Background: two battery leads leave a quadcopter's power board and rise past the edge of its top plate. Each time the battery is unplugged they are tugged, and the solder joints must not feel it.

Datum: axis of a nearby post, x right, y forward.
- The post is 5 mm, knurled, less than 5.3 mm over the crests.
- Leads: two, 4.2 mm over soft silicone jackets. They can be threaded in before their plug is soldered on.
- The top plate's edge runs 4 mm to the left of the post axis; the leads pass outside it.
- Height free on the post: 6.0 mm, from the top of a plastic guard to the top plate.
- The guard's wall, about 1.2 mm thick at its top edge, passes through (−6.05, −2.9) at 41° to x. The holder must not swing round the post.
- Quantity: 2,000 a year.

The clip has to grip two soft leads and pass their pull to the post. A closed eye with a 5.3 mm bore goes over the post. Beside it a figure of eight holds the leads 5 mm apart, centred 8.15 mm to the left, which leaves 2 mm between jacket and plate edge. Its eyes are 3.9 mm for 4.2 mm jackets, so they squeeze the silicone without a screw or tie. Open hooks would be quicker to load but could let a lead jump out.

The clip is 5.6 mm high in the 6.0 mm space, so guard and top plate keep it in place. One eye on a round post would still turn. A small fork therefore reaches 3.5 mm down over the guard's wall, with a 1.6 mm gap that flares at the mouth.

Walls are 1.4 mm round the post and 1.6 mm elsewhere, but thin to 1.2 mm at the waist of the figure of eight and 1.1 mm at the flared tips of the fork. I print it in PA12: the fork hangs below the eyes, and 2,000 a year of so small a part do not call for a mould.

The part in CadQuery (millimetres):

```python
"""Lead clip. The origin is the middle of the quadcopter's frame: the post's axis is at (-15.25, 25), and z = 0 is the top of the guard."""

import cadquery as cq

STANDOFF_L = 24
STACK = 30.5  # flight stack pattern, M3
STANDOFF_AT = (STACK / 2, 25)
GUARD_H = 18
EYE_BORE = 5.3
EYE_D = 8.1
LEAD_D, LEAD_AT, LEAD_PITCH, CLIP_WALL = 4.2, (-23.4, 29.9), 5, 1.6
CLIP_H, CLIP_SLOT = STANDOFF_L - GUARD_H - 0.4, LEAD_D - 0.3  # the two eyes grip the silicone jackets and relieve the solder joints
CLIP_WAIST = 2.6
FORK_AT, FORK_TURN, FORK_L, FORK_GAP, FORK_DEPTH = (-21.3, 22.1), 41, 4, 1.6, 3.5  # a fork over the guard's wall keeps the clip from turning


def across(half):
    """The right half, and its mirror image."""
    return half + [(-x, y) for x, y in half[::-1] if x]


eye = (-STANDOFF_AT[0], STANDOFF_AT[1])
leads = [(LEAD_AT[0], LEAD_AT[1] + side * LEAD_PITCH / 2) for side in (-1, 1)]

web = (
    cq.Workplane("XY")
    .polyline([(eye[0], eye[1] - 3.2), (eye[0], eye[1] + 3.2), (LEAD_AT[0], LEAD_AT[1] + 2), (LEAD_AT[0] + 0.6, eye[1] - 4.2)])
    .close()
    .extrude(CLIP_H)
    .edges("|Z and <Y")
    .fillet(1)
)
clip = cq.Workplane("XY").moveTo(*eye).circle(EYE_D / 2).extrude(CLIP_H).union(web)
for lead in leads:
    clip = clip.union(cq.Workplane("XY").moveTo(*lead).circle(CLIP_SLOT / 2 + CLIP_WALL).extrude(CLIP_H))
clip = (
    clip.cut(cq.Workplane("XY").moveTo(*eye).circle(EYE_BORE / 2).extrude(CLIP_H))
    .cut(cq.Workplane("XY").moveTo(*LEAD_AT).rect(CLIP_WAIST, LEAD_PITCH).extrude(CLIP_H))
    .cut(cq.Workplane("XY").pushPoints(leads).circle(CLIP_SLOT / 2).extrude(CLIP_H))
)

gap, outside = FORK_GAP / 2, FORK_GAP / 2 + CLIP_WALL
fork = (
    cq.Workplane("YZ")
    .workplane(offset=-FORK_L / 2)
    .polyline(across([(gap, 0), (gap, 0.8 - FORK_DEPTH), (gap + 0.5, -FORK_DEPTH), (outside, -FORK_DEPTH), (outside, CLIP_WALL + 0.4)]))
    .close()
    .extrude(FORK_L)
    .edges("|X and >Z")
    .fillet(1)
    .rotate((0, 0, 0), (0, 0, 1), FORK_TURN)
    .translate((FORK_AT[0], FORK_AT[1], 0))
)

result = clip.union(fork)
```
